- Turning shaft of a drone motor. It carries bell and propeller and passes 67 N of lift down to the bearings.
- All heights in mm above the motor's mounting face.
- Two 696 bearings, bore 6, inner ring 8.9 outside: at 3 to 8 and 20.5 to 25.5. The bell must pull out of them by hand.
- Below the lower one, a washer and an O-ring with 1 mm cord preload the pair; they are held from the shaft's end.
- Bell cap: 6 mm bore from 31.5 to 37.5, fixed for good.
- Propeller: 6 H7 bore from 37.5 to 50.5, then an M6 × 1 lock nut 9 high.
- 14,200 rpm without load at 29.6 V; the bell has only 0.3 of air round the stator.
- Outdoors, in dust and damp grass.
- 4,000 a year.

Three fits on one axis set this shaft: sliding in the bearings, pressed in the cap, close in the propeller. Stainless 420 resists damp and can be hardened. The shaft is turned and threaded soft, then induction hardened below the thread. The three seats are ground between centres so that they run true to each other; a 2 mm centre hole in the upper end and the mouth of the M3 hole in the lower one serve for that. Each mouth has a 60° countersink, 3.6 mm wide at the face, because a plain hole offers a centre only its edge to bear on. The centre's point reaches 3.1 mm deep, so the upper hole goes down 4. In a plain corner at the collar a grinding wheel leaves a radius, some 0.2 mm, which would hold the cap off the collar by about as much. So the journal and the cap's seat each have a groove turned beside the collar, 0.5 mm wide and 0.1 mm deeper than the finished seat. The upper bearing and the cap each keep 4.5 mm of seat.

The bearing journal and the propeller's seat are 5.99 mm and the cap's seat is 6.03. An 8.5 mm collar fills the space from the upper bearing to the cap. It stays inside the 8.9 mm inner ring, so it can't rub on the fixed parts, and it backs the cap when the nut is tightened.

The lower end stops at 2.2, which leaves 0.8 mm for the 1 mm O-ring and squeezes it by a fifth. An M3 thread 7 mm deep takes the screw there. The M6 thread starts 3 mm inside the hub and ends 3 mm above the nut.

CAD program (build123d, mm):

```python
"""Motor shaft."""

from build123d import *

SHAFT_D = 6
BEARING_W = 5
BEARING_Z = (3, 20.5)
BASE_H = BEARING_Z[1] + BEARING_W
HUB_Z = 31.5
SEAT_Z = 37.5
COLLAR_D, SHAFT_Z, SHAFT_TOP, THREAD_Z = 8.5, 2.2, 62.5, 47.5
SHAFT_TAP, SHAFT_END, CENTRE_D, CENTRE_DEPTH = 7, 0.7, 2, 4
CENTRE_MOUTH = 3.6  # a 60 degree countersink at each end takes a grinding centre
GROOVE_W, GROOVE_DEPTH = 0.5, 0.1  # reliefs for the grinding wheel on both sides of the collar
JOURNAL_D = SHAFT_D - 0.01
PRESS_SEAT_D = SHAFT_D + 0.03
LEAD_IN = 0.3
UP = (Align.CENTER, Align.CENTER, Align.MIN)


def revolved(points):
    """A solid of revolution about z through (diameter, z)."""
    with BuildPart() as solid:
        with BuildSketch(Plane.XZ):
            Polygon(*[(d / 2, z) for d, z in points], align=None)
        revolve(axis=Axis.Z)
    return solid.part


c, journal, seat = LEAD_IN, JOURNAL_D, PRESS_SEAT_D
with BuildPart() as shaft:
    add(revolved([(0, SHAFT_Z), (journal - 2 * c, SHAFT_Z), (journal, SHAFT_Z + c), (journal, BASE_H - GROOVE_W),
                  (journal - 2 * GROOVE_DEPTH, BASE_H - GROOVE_W), (journal - 2 * GROOVE_DEPTH, BASE_H), (COLLAR_D, BASE_H), (COLLAR_D, HUB_Z),
                  (seat - 2 * GROOVE_DEPTH, HUB_Z), (seat - 2 * GROOVE_DEPTH, HUB_Z + GROOVE_W), (seat, HUB_Z + GROOVE_W),
                  (seat, SEAT_Z - 1), (journal, SEAT_Z), (journal, THREAD_Z), (SHAFT_D, THREAD_Z),
                  (SHAFT_D, SHAFT_TOP - SHAFT_END), (SHAFT_D - 2 * SHAFT_END, SHAFT_TOP), (0, SHAFT_TOP)]))
    with Locations((0, 0, SHAFT_Z)):
        Cylinder(3 / 2, SHAFT_TAP, align=UP, mode=Mode.SUBTRACT)
        Cylinder(2.5 / 2, SHAFT_TAP + 2, align=UP, mode=Mode.SUBTRACT)
    with Locations((0, 0, SHAFT_TOP)):
        Hole(CENTRE_D / 2, CENTRE_DEPTH)
    with Locations(Location((0, 0, SHAFT_Z)), Location((0, 0, SHAFT_TOP), (180, 0, 0))):
        Cone(CENTRE_MOUTH / 2, 0, CENTRE_MOUTH / 2 * 3 ** 0.5, align=UP, mode=Mode.SUBTRACT)

result = shaft.part
```
